On the largest wheel of a pendant rides a small lever that the wearer flicks with a fingernail. The wheel is 1.5 mm thick; its rim has an inner radius of 12.6 mm, and its spokes, 3 mm wide, lie along x and y from its centre. The lever pivots on top of a spoke at (0, −10.5), on a shoulder 1.55 mm in diameter and 0.95 mm long, with 0.15 mm of float. A spring of 0.3 mm wire, anchored at (−7.5, 0), pulls it with 0.5 N at rest and 1.8 N at full swing. At rest it should stop against the inside of the rim to the right, and swing inward by 45 degrees. The push must stay under 2 N. A fixed piece passes 1.7 mm above the wheel at the closest. Yearly number: 200, worn in the open.

To stop against the rim, the far end has to lie at the rim's own level, while the pivot end lies on the spoke. So the nose steps down by 0.9 mm into the window. The step starts 4.3 mm from the pivot; at full swing it is still just clear of the spoke's edge.

The shoulder less the float sets the thickness at 0.8 mm. Brass sheet is cut by laser and bent with an inside radius of one thickness, then drilled 1.6 mm for the pivot and 0.9 mm for the spring's loop.

The nose is almost 9 mm long and its tip is trimmed to the rim's 12.6 mm curve, so it lies flat against it. The spring's hole is only 2.3 mm from the pivot. At full swing the fingernail feels about 1.8 × 2.3 / 9 = 0.5 N. A hard downward press on the thin nose would bend it.

The part in FreeCAD (millimetres):

```python
"""Click, from its pivot, with the nose along x and the top of the spoke at z = 0. At rest on the wheel it is turned CLICK_TURN degrees anticlockwise from this."""

from math import radians, sin, tan
import FreeCAD as App
import Part
from FreeCAD import Vector

CLICK_T = 0.8
GREAT_RIM_R = 12.6
PIVOT_AT = (0, -10.5)
CLICK_TURN = 22.5
CLICK = [(8.9, -2.2, 0), (8.9, -0.2, 0.2), (3.2, 0, 8), (-2, 3.6, 1.35), (-3.7, 1.3, 1.35), (1.4, -2.7, 6), (5.5, -2.6, 1), (6.2, -2, 1)]
TAIL_AT, HOOK_HOLE_D, CLICK_BORE = (-1.6, 1.6), 0.9, 1.6
STEP_X, STEP_DROP, STEP_ANGLE, STEP_R = 4.3, 0.9, 25, 0.8


def rounded(corners):
    """A polygon with a radius of its own at each corner."""
    points = [Vector(x, y, 0) for x, y, radius in corners]
    bends = []
    for i, point in enumerate(points):
        radius = corners[i][2]
        if not radius:
            bends.append([point])
            continue
        back = (points[i - 1] - point).normalize()
        ahead = (points[(i + 1) % len(points)] - point).normalize()
        half = back.getAngle(ahead) / 2
        inward = (back + ahead).normalize()
        bends.append([
            point + back * (radius / tan(half)),
            point + inward * (radius / sin(half) - radius),
            point + ahead * (radius / tan(half)),
        ])
    edges = []
    for bend, following in zip(bends, bends[1:] + bends[:1]):
        if len(bend) == 3:
            edges.append(Part.Arc(*bend).toShape())
        edges.append(Part.LineSegment(bend[-1], following[0]).toShape())
    return Part.Face(Part.Wire(edges))


def click_outline():
    """The click seen from above, its nose shaped to the great wheel's rim."""
    rim_at = App.Rotation(Vector(0, 0, 1), -CLICK_TURN).multVec(Vector(-PIVOT_AT[0], -PIVOT_AT[1], 0))
    rim = Part.makeCylinder(GREAT_RIM_R, 4, rim_at + Vector(0, 0, -2))
    return rounded(CLICK).translated(Vector(0, 0, -2)).extrude(Vector(0, 0, 4)).common(rim)


run, length = STEP_DROP / tan(radians(STEP_ANGLE)), 2 * CLICK[0][0]
miter = CLICK_T / 2 * tan(radians(STEP_ANGLE / 2))
step = rounded([
    (-length, 0, 0),
    (STEP_X - miter, 0, STEP_R),
    (STEP_X + run - miter, -STEP_DROP, STEP_R + CLICK_T),
    (length, -STEP_DROP, 0),
    (length, CLICK_T - STEP_DROP, 0),
    (STEP_X + run + miter, CLICK_T - STEP_DROP, STEP_R),
    (STEP_X + miter, CLICK_T, STEP_R + CLICK_T),
    (-length, CLICK_T, 0),
])
strip = step.translated(Vector(0, 0, -length)).extrude(Vector(0, 0, 2 * length))
strip = strip.rotated(Vector(0, 0, 0), Vector(1, 0, 0), 90)
holes = [
    Part.makeCylinder(CLICK_BORE / 2, 4, Vector(0, 0, -2)),
    Part.makeCylinder(HOOK_HOLE_D / 2, 4, Vector(*TAIL_AT, -2)),
]
click = click_outline().common(strip).cut(holes).removeSplitter()

result = click
Part.show(result)
```
